The shaft of a 36 N m servo motor, 90 N m at peak and 2000 rpm. All positions run back from the motor's mounting face.
- Output end: 35 (+0.01/0), 70 usable, tip at -79; 1960 N radial at -44, 590 N axial either way
- Lip seal from -3.2 to 4.8; its two lips run on a 38 land, at -3 and 0.2
- Front bearing, 40 × 80 × 18, from 9 to 27; already in its bracket when the shaft comes through from behind; locates the shaft
- Rotor packs, 44 to 200, bores 43.960 to 44.035, with a 3 mm plate at each end; all go on from the rear
- Keys 6 × 6 × 70, centred at 83 and 161, only to clock the packs
- Rear bearing, 30 × 62 × 16, from 209 to 225, free to slide in its housing
- Encoder coupling: tongue 6 wide, 22 across, from 225 to 230
- 12,000 a year

Everything in the rear half must slide on from behind, and the front bearing must pass over the seal land. So the diameters fall away to both sides of one collar, 50 across, from 27 to 41. The bearing stops against its front face and the first rotor plate against its back.

C45 is turned from bar, induction hardened under the seal lip, and ground on centres. A circlip groove, 37.5 across, ends at 9 and holds the bearing's ring from the front. Bending there is 1960 × 53/5,177 = 20 MPa, so the interfaces set the sizes, not strength.

Under the packs the shaft is 44.05 js5. Even the widest bore is then about 0.01 tight, and friction carries the torque. Key seats are only 3.5 deep. Both journals are k5. The tongue is milled from the 22 mm tail.

CAD program (FreeCAD, mm):

```python
"""Shaft."""

import math
import FreeCAD as App
import Part
from FreeCAD import Vector

FRONT_L = 44
STACK_L = 156
STACK_END = FRONT_L + STACK_L
LEAD_IN = 0.5
SEAL_LAND_D = 38
FRONT_BEARING = (40, 80, 18)    # 6208
REAR_BEARING = (30, 62, 16)     # 6206
FRONT_BEARING_Z, REAR_BEARING_Z = 9, 209
FRONT_BEARING_END = FRONT_BEARING_Z + FRONT_BEARING[2]
REAR_BEARING_END = REAR_BEARING_Z + REAR_BEARING[2]
BEARING_GRIP = 0.005            # k5 on the shaft
CLIP_GROOVE_D = 37.5
CLIP_GROOVE_W = 1.85
SHAFT_D, SHAFT_OUT, SHAFT_USABLE, SHAFT_CHAMFER = 35.005, 79, 70, 2     # 35 +0.01/0
SHAFT_BLEND_L = 4
FRONT_SEAT_START = 2
COLLAR_D, CORE_BORE, SHRINK = 50, 44, 0.05
REAR_COLLAR_D = 37
SHAFT_END = REAR_BEARING_END
TONGUE_D, TONGUE_W, TONGUE_H = 22, 6, 5
FRONT_CENTRE, REAR_CENTRE = (3.15, 6.7, 7), (2, 4.25, 4.5)  # DIN 332 A: pilot, mouth, depth
KEY_W = 6
KEY_L = 70
KEY_PLAY = 0.2
KEY_DEPTH = 3.5
PACK_L = STACK_L / 2
PACK_MIDDLES = (FRONT_L + PACK_L / 2, STACK_END - PACK_L / 2)
PLATE_T = 3


def tan(angle):
    return math.tan(math.radians(angle))


def section(*corners):
    """A half section for turning, from (radius, z) or (radius, z, fillet) corners."""
    # drawn on the -Y side, so that the seam stays clear of the key seats and the tongue
    points = [Vector(0, -c[0], c[1]) for c in corners]
    edges = []
    last = points[-1]
    for i, corner in enumerate(corners):
        p = points[i]
        if len(corner) > 2:
            # the filleted corners are all square
            r = corner[2]
            u = (points[i - 1] - p).normalize()
            v = (points[i + 1] - p).normalize()
            start, end = p + u * r, p + v * r
            middle = p + (u + v) * (r * (1 - math.sqrt(0.5)))
            edges.append(Part.LineSegment(last, start).toShape())
            edges.append(Part.Arc(start, middle, end).toShape())
            last = end
        else:
            edges.append(Part.LineSegment(last, p).toShape())
            last = p
    return Part.Face(Part.Wire(edges))


def shaft_profile(grind=0):
    """(radius, z[, fillet]) from the tip to the tail; grind is the stock on the ground diameters."""
    out, land = SHAFT_D / 2 + grind, SEAL_LAND_D / 2 + grind
    front, rear = (FRONT_BEARING[0] + BEARING_GRIP) / 2 + grind, (REAR_BEARING[0] + BEARING_GRIP) / 2 + grind
    core, blend_z = (CORE_BORE + SHRINK) / 2 + grind, SHAFT_USABLE - SHAFT_OUT
    return [(out - SHAFT_CHAMFER - grind, -SHAFT_OUT), (out, SHAFT_CHAMFER + grind - SHAFT_OUT), (out, blend_z), (land, blend_z + SHAFT_BLEND_L),
            (land, FRONT_SEAT_START - 1), (front, FRONT_SEAT_START), (front, FRONT_BEARING_END, 0.4), (COLLAR_D / 2 - LEAD_IN, FRONT_BEARING_END),
            (COLLAR_D / 2, FRONT_BEARING_END + LEAD_IN), (COLLAR_D / 2, FRONT_L - PLATE_T - LEAD_IN), (COLLAR_D / 2 - LEAD_IN, FRONT_L - PLATE_T),
            (core, FRONT_L - PLATE_T, 0.4), (core, STACK_END + PLATE_T + 1), (core - 0.6, STACK_END + PLATE_T + 3), (REAR_COLLAR_D / 2, STACK_END + PLATE_T + 3, 0.4),
            (REAR_COLLAR_D / 2, REAR_BEARING_Z - LEAD_IN), (REAR_COLLAR_D / 2 - LEAD_IN, REAR_BEARING_Z), (rear, REAR_BEARING_Z, 0.4),
            (rear, SHAFT_END - 1), (rear - LEAD_IN, SHAFT_END), (TONGUE_D / 2, SHAFT_END, 0.4), (TONGUE_D / 2, SHAFT_END + TONGUE_H - LEAD_IN),
            (TONGUE_D / 2 - LEAD_IN, SHAFT_END + TONGUE_H)]


def centre_hole(pilot, mouth, depth):
    cone = (mouth - pilot) / 2 / tan(30)
    return [(mouth / 2, 0), (pilot / 2, cone), (pilot / 2, depth), (0, depth + pilot / 2 / tan(59))]


def key_seat(middle):
    """The cutter for a round-ended key seat, centred on z = middle."""
    y, r = CORE_BORE / 2 - KEY_DEPTH, KEY_W / 2
    half = (KEY_L + KEY_PLAY) / 2
    low, high = middle - half + r, middle + half - r
    outline = Part.Wire([
        Part.LineSegment(Vector(r, y, low), Vector(r, y, high)).toShape(),
        Part.Arc(Vector(r, y, high), Vector(0, y, middle + half), Vector(-r, y, high)).toShape(),
        Part.LineSegment(Vector(-r, y, high), Vector(-r, y, low)).toShape(),
        Part.Arc(Vector(-r, y, low), Vector(0, y, middle - half), Vector(r, y, low)).toShape(),
    ])
    return Part.Face(outline).extrude(Vector(0, KEY_W, 0))


tail = SHAFT_END + TONGUE_H
shaft = section(*[(r, z - SHAFT_OUT) for r, z in centre_hole(*FRONT_CENTRE)][::-1], *shaft_profile(),
                *[(r, tail - z) for r, z in centre_hole(*REAR_CENTRE)]).revolve(Vector(0, 0, 0), Vector(0, 0, 1), 360)

# circlip groove, key seats and the tongue that drives the encoder
groove_start = Vector(0, 0, FRONT_BEARING_Z - CLIP_GROOVE_W)
groove = Part.makeCylinder(COLLAR_D / 2, CLIP_GROOVE_W, groove_start).cut(
    Part.makeCylinder(CLIP_GROOVE_D / 2, CLIP_GROOVE_W, groove_start))
shaft = shaft.cut(groove)
for z in PACK_MIDDLES:
    shaft = shaft.cut(key_seat(z))
for y in (TONGUE_W / 2, -TONGUE_W / 2 - TONGUE_D):
    shaft = shaft.cut(Part.makeBox(TONGUE_D + 2, TONGUE_D, TONGUE_H, Vector(-TONGUE_D / 2 - 1, y, SHAFT_END)))

result = shaft.removeSplitter()
Part.show(result)
```
